Wanted: the lower end of a hand lever that closes a wheel vise, 40 a year. It turns on a 12 mm bolt in a space 13.2 mm wide between a fixed stand and a crank, from 3° inward to 83° outward of upright, and carries a 16 mm round rod with a knob 412 mm from the bolt. One edge, 12.5 mm from the lever's middle line, pushes a block on the crank 18 to 36 mm above the bolt; the other edge meets a stop at the same offset. The stand reaches up to 81 mm from the bolt within the lever's sweep. The worker pushes with up to 300 N, and friction against the stand keeps the lever upright.

Both edges work at 12.5 mm from the middle, so the lever is 25 mm wide. A 12.7 mm plate fills the space with 0.5 mm of play.

The bending stress is highest where the rod's slot begins: 300 N x 322 mm = 97 N·m on the 970 mm³ of the slot's two sides, or 100 MPa. S355 gives a factor of 3.5.

The rod is thicker than the plate and stands out 1.6 mm on each face, so it would foul the stand. It therefore starts at 90 mm, beyond the stand's reach. There the plate has an open slot, 16.1 mm wide and 35 mm deep, in which the rod is welded along both sides.

The lower end is round about the 12.2 mm pivot hole, so that it turns without a corner. The outline and slot are laser-cut and the hole is drilled. The faces round it stay unpainted, because paint would wear off and change the friction.

The part in build123d (millimetres):

```python
"""Lever. About its pivot; the rod goes into the slot at +Y."""

from math import acos, atan2, cos, degrees, hypot, radians, sin
from build123d import *

INCH = 25.4
T13 = 12.7
LEVER_W = 25
LEVER_PLATE_L = 125
ROD_START = 90
ROD_D = 5 / 8 * INCH
PIVOT_HOLE = 12.2


def polar(length, angle, start=(0, 0)):
    return start[0] + length * cos(radians(angle)), start[1] + length * sin(radians(angle))


def heading(a, b):
    return degrees(atan2(b[1] - a[1], b[0] - a[0]))


def apart(a, b):
    return hypot(b[0] - a[0], b[1] - a[1])


def tangent(point, centre, radius, way):
    """Where a line from point touches the circle."""
    return polar(radius, heading(centre, point) + way * degrees(acos(radius / apart(centre, point))), centre)


def eye_outline(points, centre, radius):
    """Straight edges through points (anticlockwise), closed by a round end about centre."""
    start, end = tangent(points[-1], centre, radius, 1), tangent(points[0], centre, radius, -1)
    first = heading(centre, start)
    with BuildSketch() as shape:
        with BuildLine():
            Polyline(end, *points, start)
            ThreePointArc(start, polar(radius, first + (heading(centre, end) - first) % 360 / 2, centre), end)
        make_face()
    return shape.sketch


w = LEVER_W / 2
with BuildPart() as lever:
    with BuildSketch():
        add(eye_outline([(w, LEVER_PLATE_L), (-w, LEVER_PLATE_L)], (0, 0), w))
        with Locations((0, ROD_START)):
            Rectangle(ROD_D + 0.2, LEVER_PLATE_L, align=(Align.CENTER, Align.MIN), mode=Mode.SUBTRACT)
    extrude(amount=T13 / 2, both=True)
    Hole(PIVOT_HOLE / 2)

result = lever.part
```
